- One of two upright rods on which a robot's sprung drive wheel slides.
- Datum: top face of the lower block, z = 0. The upper block's seat is at z = 219.5.
- Both blocks are aluminium with 12 mm bores, 12 mm deep below and 9 mm deep above. Beyond each bore the next plate has a 21 mm hole.
- Two ball bushings for a 16 mm shaft run on the rod, 55.5 mm apart between centres, over 24 mm of travel.
- Worst load on one rod: a couple of 44 N m with a side force of 185 N.
- The rod must tie the two blocks together lengthwise.
- Indoor dust; 800 a year.

Rolling balls would dent soft steel, so the rod is bought as hardened, ground 16 mm shafting, and only its ends are turned.

Each end has a spigot of 11.96 mm, which enters the 12 mm bore and leaves a shoulder against the block. The shoulders are 219.5 mm apart and so set the distance between the blocks. The spigots are 8.5 mm long, shorter than both bores. A washer and an M6 screw in the rod's end therefore pull the block against the shoulder, not against the spigot. The 21 mm holes leave room for both. The threads are 20 mm deep.

If the full couple and the side force met at one section, bending would be 44 + 185 x 0.22 / 4 = 54 N m. On a 16 mm rod that is 135 MPa, which hardened shaft steel carries easily.

CAD program (CadQuery, mm):

```python
"""Guide rod. Ground shaft with a spigot and an M6 thread at each end."""

import cadquery as cq

groove_z = 319.5
floor_z, floor_t, top_t = 69, 6, 4
floor_top, top_z = floor_z + floor_t, groove_z - top_t
rod_d = 16
rod_spigot_d = 12
rod_play = 0.04
block_t = 12
seat_depth = 3
foot_top = floor_top + block_t
spring_block_z = top_z - block_t
rod_l, rod_spigot_l = spring_block_z + seat_depth - foot_top, 8.5

pillar_thread, pillar_drill = 20, 25

spigots = (
    cq.Workplane("XY", origin=(0, 0, -rod_spigot_l))
    .circle((rod_spigot_d - rod_play) / 2)
    .extrude(rod_l + 2 * rod_spigot_l)
    .faces("<Z or >Z")
    .edges()
    .chamfer(0.5)
)
rod = (
    cq.Workplane("XY")
    .circle(rod_d / 2)
    .extrude(rod_l)
    .faces("<Z or >Z")
    .edges()
    .chamfer(0.5)
    .union(spigots)
)
for end in (">Z", "<Z"):
    rod = rod.faces(end).workplane().hole(6, pillar_thread)
    rod = rod.faces(end).workplane().hole(5, pillar_drill)

result = rod
```
